A servo turns a small circuit board that carries a sensor, and this piece joins the two. It lies on the board's top face, which is z = 0; the servo's axis is x = y = 0; mm.

- Board: 1.6 thick, 31.5 wide along y, with a 7.2 hole on the axis. Two 1.2 x 4 screws, heads 2.3, go down into it at y ±4.8.
- Servo shaft: 20-tooth spline, 4.9 over 4.5, from z -2.8 to 0. A 2 mm screw with a 3.8 head holds the piece down; the head seats at z 0.9.
- Servo cover: a ring with its top at z -2.8, 7.4 outside and 4.96 inside, carries the head's weight.
- Loads: 0.127 N m about the axis. The sensor is pressed into the board with 10 N, 9.6 from the axis along x.

Quantity: 20,000 a year, for indoor use.

The hub has two jobs: it grips the spline and it stands on the cover's ring. Acetal suits both, as it is tough in small teeth and slides on the ring without much grease. The horn is moulded, with the parting under the arms.

The hub is 7.0 mm across, so it drops through the 7.2 hole, and 2.8 long, so it reaches the ring. About 1.0 mm of wall remains outside the spline. The socket is 0.02 mm over size and has a tapered mouth, which finds the shaft.

Two arms lie along the board's width, 32 mm overall and 1.5 thick. They narrow from 6.2 to 4.2 mm. Their width matters when the sensor is pressed in, because the board pries against the arm's edge: a narrower arm would raise the pull on the screws.

A recess 4.2 mm wide and 0.6 deep takes the centre screw's head and leaves a 0.9 mm web under it. The small screws pass through 1.4 mm holes and bite only in the board, so they draw it tight.

CAD program (FreeCAD, mm):

```python
"""Horn. The arms' underside is z = 0."""

import math
import FreeCAD as App
import Part
from FreeCAD import Vector

BLEND = 0.3
THRUST_Z = 27.7
SPLINE_D, SPLINE_ROOT, SPLINE_TEETH, SPLINE_TOP = 4.9, 4.5, 20, 30.5
HORN_REACH, HORN_T, HORN_HUB, HORN_ROOT, HORN_TIP = 16, 1.5, 7, 6.2, 4.2
HORN_DROP = SPLINE_TOP - THRUST_Z
HORN_RECESS, HORN_WEB = 4.2, 0.9  # the web under the centre screw
HORN_SCREWS = [(0, s * 4.8) for s in (-1, 1)]
HORN_SCREW_HOLE = 1.4
HORN_TAPER = 1
O, Z = Vector(0, 0, 0), Vector(0, 0, 1)


def polar(radius, angle):
    return radius * math.cos(math.radians(angle)), radius * math.sin(math.radians(angle))


def serration(z, tip, root, count):
    corners = [(root, -0.4), (tip, -0.1), (tip, 0.1), (root, 0.4)]
    points = [Vector(*polar(d / 2, (k + f) * 360 / count), z) for k in range(count) for d, f in corners]
    return Part.Face(Part.makePolygon(points + points[:1]))


def servo_spline(z, more):
    """The 9 g servo's output spline: 20 teeth on 4.9."""
    return serration(z, SPLINE_D + more, SPLINE_ROOT + more, SPLINE_TEETH)


def rim(point, angle):
    """The tapered wall and its top blend in section, facing out at the angle."""
    taper = math.radians(HORN_TAPER)
    inset = (HORN_T - BLEND) * math.tan(taper) + BLEND / math.cos(taper)
    bend = []
    for a in (HORN_TAPER, (HORN_TAPER + 90) / 2, 90):
        x, z = polar(BLEND, a)
        bend.append(Vector(x - inset, 0, z + HORN_T - BLEND))
    section = Part.Wire([Part.makeLine(O, bend[0]), Part.Arc(*bend).toShape()])
    return section.rotated(O, Z, angle).translated(point)


def flat(edges, z):
    """The face within the edges that lie at z."""
    loop = [e for e in edges if not e.Degenerated and abs(e.CenterOfMass.z - z) < 1e-6]
    return Part.Face(Part.Wire(Part.sortEdges(loop)[0]))


# the arm's side leans by lean; it meets the hub's circle at the angle meet
tip = HORN_REACH - HORN_TIP / 2
lean = math.degrees(math.atan2((HORN_ROOT - HORN_TIP) / 2, tip))
meet = lean + math.degrees(math.acos(HORN_ROOT * math.cos(math.radians(lean)) / HORN_HUB))
x, y = polar(HORN_HUB / 2, meet)
root_r, root_l = Vector(x, y, 0), Vector(-x, y, 0)
tip_r, tip_l = Vector(HORN_TIP / 2, tip, 0), Vector(-HORN_TIP / 2, tip, 0)

# half of the rim, from the hub's right side round one arm; the inner corners are rounded about their foot
half = [
    rim(Vector(x, -y, 0), -meet).revolve(O, Z, 2 * meet),
    rim(root_r, lean).revolve(root_r, Z, meet - lean),
    rim(root_r, lean).extrude(tip_r - root_r),
    rim(tip_r, 0).revolve(tip_r, Z, lean),
    rim(tip_r, 0).revolve(Vector(0, tip, 0), Z, 180),
    rim(tip_l, 180 - lean).revolve(tip_l, Z, lean),
    rim(tip_l, 180 - lean).extrude(root_l - tip_l),
    rim(root_l, 180 - meet).revolve(root_l, Z, meet - lean),
]
walls = half + [w.rotated(O, Z, 180) for w in half]
edges = [e for w in walls for e in w.Edges]
faces = [f for w in walls for f in w.Faces]
skin = Part.makeCompound(faces + [flat(edges, 0), flat(edges, HORN_T)])
skin.sewShape()
horn = Part.Solid(skin.Shells[0])
if horn.Volume < 0:
    horn.reverse()

hub = Part.makeCylinder(HORN_HUB / 2, HORN_DROP, Vector(0, 0, -HORN_DROP))
hub = hub.makeChamfer(0.3, [e for e in hub.Edges if abs(e.CenterOfMass.z + HORN_DROP) < 1e-6])
horn = horn.fuse(hub)

horn = horn.cut(servo_spline(0, 0.02).extrude(Vector(0, 0, -HORN_DROP)))
horn = horn.cut(Part.makeCone(SPLINE_D / 2 + 0.2, SPLINE_ROOT / 2 - 0.1, 0.4, Vector(0, 0, -HORN_DROP)))
horn = horn.cut(Part.makeCylinder(1.1, HORN_T + 2, Vector(0, 0, -1)))
horn = horn.cut(Part.makeCylinder(HORN_RECESS / 2, HORN_T, Vector(0, 0, HORN_WEB)))
for x, y in HORN_SCREWS:
    horn = horn.cut(Part.makeCylinder(HORN_SCREW_HOLE / 2, HORN_T + 2, Vector(x, y, -1)))

result = horn
Part.show(result)
```
